Close the top of a drone's battery case for good: a child must not be able to open it. Use the plane of the case's mouth as datum, z up.

The case is polypropylene, 19.26 × 37.6 mm outside at the mouth, with 1.3 mm corners and 0.75 mm walls. Its front wall has a notch, 6.6 mm wide at the mouth, in which a socket 6 mm wide sits with its top at z −1.15; the notch above the socket must be closed. The cell, 17 mm wide, lies with its top at z −0.7 and carries a soft pad in the middle, 12 × 24 mm, 1 mm thick when free, that lets it swell. Rails in the craft pass over the pack at z 1.05. The cell weighs 7.5 g and may fall 1 m with the craft. 100,000 a year.

A joint that a child cannot open, on a polypropylene case, calls for a weld, so the lid is PP too and goes on by ultrasound. The plate is 0.75 mm thick, which leaves 0.3 mm under the rails, and its upper edges are chamfered to slide past them.

A skirt 0.6 mm deep runs round the underside. Its lower edge just enters the case's mouth, while its root is 0.2 mm larger all round. Under the horn that excess melts into the wall and forms a shear joint. The skirt ends 0.1 mm above the fresh cell, but reaches 0.37 mm in over each of its long sides. A sharp inner corner would press on the pouch once the cell, whose edges are rounded to 0.8 mm, has swollen by about 0.2 mm. So that corner has a 0.5 mm chamfer all round, which keeps it off the cell up to a swelling of about 0.7 mm there, or 0.4 mm if the cell lies 0.3 mm to one side, against the case's wall. The pad sets the limit: at about 0.45 mm in the middle, where a pouch swells more than at its edges, if it can be squeezed to a quarter of its free thickness.

The plate squeezes the pad to 0.7 mm, which holds the cell down and still lets it swell. At the front a tongue 6 mm wide and 1.1 mm deep closes the notch down to 0.05 mm above the socket, but for about 0.3 mm at each side.

The part in OpenSCAD (millimetres):

```openscad
// Battery lid. The case's mouth, the brief's datum, lies at z = LID_Z (14.85) here, and the front is toward -y.
// Drawn as moulded: its skirt's edge just enters the case's mouth, and its root is larger all round and melts
// into the wall under the horn.

$fn = 96;

eps = 0.01;
PLAY = 0.05;  // round a piece that is trapped between two others
PACK_WALL = 0.75;
PACK_FRONT = -14.3;
PACK_REAR = 23.3;
PACK_Z = 5.9;
PACK_H = 9.7;
PACK_W = 19.1;
PACK_DRAFT = 0.55;
LID_Z = PACK_Z + PACK_H - PACK_WALL;
WELD_DEPTH = 0.6;  // shear joint between the lid's skirt and the case's wall
WELD_GRIP = 0.2;
SOCKET = [6, 4.2, 4];
PIN_Z = 11.7;

LID_CHAMFER = 0.3;
SKIRT_CHAMFER = 0.5;

// The pack's outline, inset, as a solid from z1 to z2; grow1 and grow2 widen its two ends all round.
module pack_solid(inset, z1, z2, grow1 = 0, grow2 = 0) {
    r = max(1.3 - inset, 0.2);
    x = (PACK_W + 0.16) / 2 - inset - r;
    hull()
        for (sx = [-x, x], y = [PACK_FRONT + inset + r, PACK_REAR - inset - r])
            translate([sx, y, z1])
                cylinder(h = z2 - z1, r1 = r + grow1, r2 = r + grow2);
}

module plate() {
    hull() {
        pack_solid(0, 0, PACK_WALL - LID_CHAMFER);
        pack_solid(0, PACK_WALL - LID_CHAMFER, PACK_WALL, grow2 = -LID_CHAMFER);
    }
}

module skirt() {
    slope = tan(PACK_DRAFT + atan(WELD_GRIP / WELD_DEPTH));
    difference() {
        pack_solid(PACK_WALL - WELD_GRIP, -WELD_DEPTH, eps, -WELD_DEPTH * slope, eps * slope);
        pack_solid(2 * PACK_WALL, -WELD_DEPTH - eps, 2 * eps);
        // keeps the inner corner off the cell as it swells
        pack_solid(2 * PACK_WALL, -WELD_DEPTH - eps, -WELD_DEPTH + SKIRT_CHAMFER, grow1 = SKIRT_CHAMFER + eps);
    }
}

// a tongue closes the notch over the socket
module tongue() {
    h = LID_Z - PIN_Z - SOCKET[2] / 2 - PLAY;
    translate([-SOCKET[0] / 2, PACK_FRONT + 0.05, -h])
        cube([SOCKET[0], PACK_WALL, h + eps]);
}

translate([0, 0, LID_Z])
    union() {
        plate();
        skirt();
        tongue();
    }
```
